Hirers of an outdoor generator push four load cables, each 25 to 32 mm thick, out through the wall below its control door, and this part covers the opening round them, and also when no cables are fitted. The opening is 290 mm wide and 56 mm high, in a 2 mm steel panel 620 mm wide and 210 mm high; the cables leave it at mid-height, 29 and 87 mm to each side of its centre. A clamp 28 mm behind the face takes any tug, so the part carries none, but it must keep out rain to IP23, stand sun and frost, and let cables be changed often by hand. Yearly need: 200.

The cables vary in thickness and are changed by hand, so the closure has to give way and spring back. Slit rubber does that in one piece; EPDM stands weather, and 4 mm sheet only needs cutting.

A slit 270 mm long runs along the middle, crossed by 25 upright knife cuts at 10 mm pitch, centred on the opening. This makes tongues 10 mm wide, and a 32 mm cable bends four pairs of them while the rest stay flat, so less than one tongue's width, 10 mm, is open beside each cable. Five slits at 50 mm pitch would be quicker to cut, but four cables would then bend every 48 mm tongue and leave gaps 26 to 33 mm wide between them. The upright cuts are 48 mm high, so the thickest cable, with a bent 4 mm tongue above and below it, passes with 8 mm to spare, and they end 4 mm inside the steel's edge, where the tongues can still hinge freely. The knife takes no rubber away; the model shows its cuts 0.2 mm wide. The long slit is 2 mm wide, and small gaps stay beside the cables, so how much rain passes is to be tested, with four cables in place as well as none.

The sheet is 350 x 105 mm and lies on the outside of the wall. It overlaps the opening by 30 mm at the ends and 24.5 mm above and below, which leaves room for six M5 screws in 5.5 mm holes.

The model, in build123d:

```python
"""Cable flap. Slit rubber through which the load cables leave."""

from build123d import *

SIDES = (-1, 1)  # below, above
CLEAR = {3: 3.4, 4: 4.5, 5: 5.5, 6: 6.6, 8: 9, 10: 11, 12: 13.5, 16: 17.5, 20: 22}
UP = (0, 0, 1)
AFT = (1, 0, 0)
FAR = (0, 1, 0)
FLAP = (350, 105)
FLAP_T = 4
FLAP_CUT = (290, 56)
FLAP_SCREWS = [(x, k * 41) for x in (-120, 0, 120) for k in SIDES]
CUT = Mode.SUBTRACT


def rounds(centres, diameter, bore=0):
    with BuildSketch() as sketch:
        with Locations(*centres):
            Circle(diameter / 2)
            if bore:
                Circle(bore / 2, mode=CUT)
    return sketch.sketch


def oblong(u0, u1, v0, v1, radius=0, rim=0):
    """A rectangle with round corners; with a rim, a frame of that width."""
    with BuildSketch() as sketch:
        with Locations(((u0 + u1) / 2, (v0 + v1) / 2)):
            for inset, mode in ((0, Mode.ADD), (rim, CUT))[:2 if rim else 1]:
                size = abs(u1 - u0) - 2 * inset, abs(v1 - v0) - 2 * inset
                if radius > inset:
                    RectangleRounded(*size, radius - inset, mode=mode)
                else:
                    Rectangle(*size, mode=mode)
    return sketch.sketch


def centred(centre, size, radius=0, rim=0):
    (u, v), (wide, high) = centre, size
    return oblong(u - wide / 2, u + wide / 2, v - high / 2, v + high / 2, radius, rim)


def prism(axis, sketch, start, end, mode=Mode.ADD):
    plane, way = {"X": (Plane.YZ.offset(start), AFT), "Y": (Plane.XZ.offset(-start), FAR), "Z": (Plane.XY.offset(start), UP)}[axis]
    return extrude(plane * sketch, amount=end - start, dir=way, mode=mode)


def holes(axis, centres, diameter, start, end):
    prism(axis, rounds(centres, diameter), start, end, CUT)


with BuildPart() as part:
    prism("Y", centred((0, 0), FLAP, 40), -FLAP_T, 0)
    holes("Y", FLAP_SCREWS, CLEAR[5], -FLAP_T, 0)
    prism("Y", centred((0, 0), (FLAP_CUT[0] - 20, 2)), -FLAP_T, 0, CUT)
    for x in range(-120, 121, 10):  # knife cuts, drawn 0.2 wide
        prism("Y", centred((x, 0), (0.2, FLAP_CUT[1] - 8)), -FLAP_T, 0, CUT)

result = part.part
```
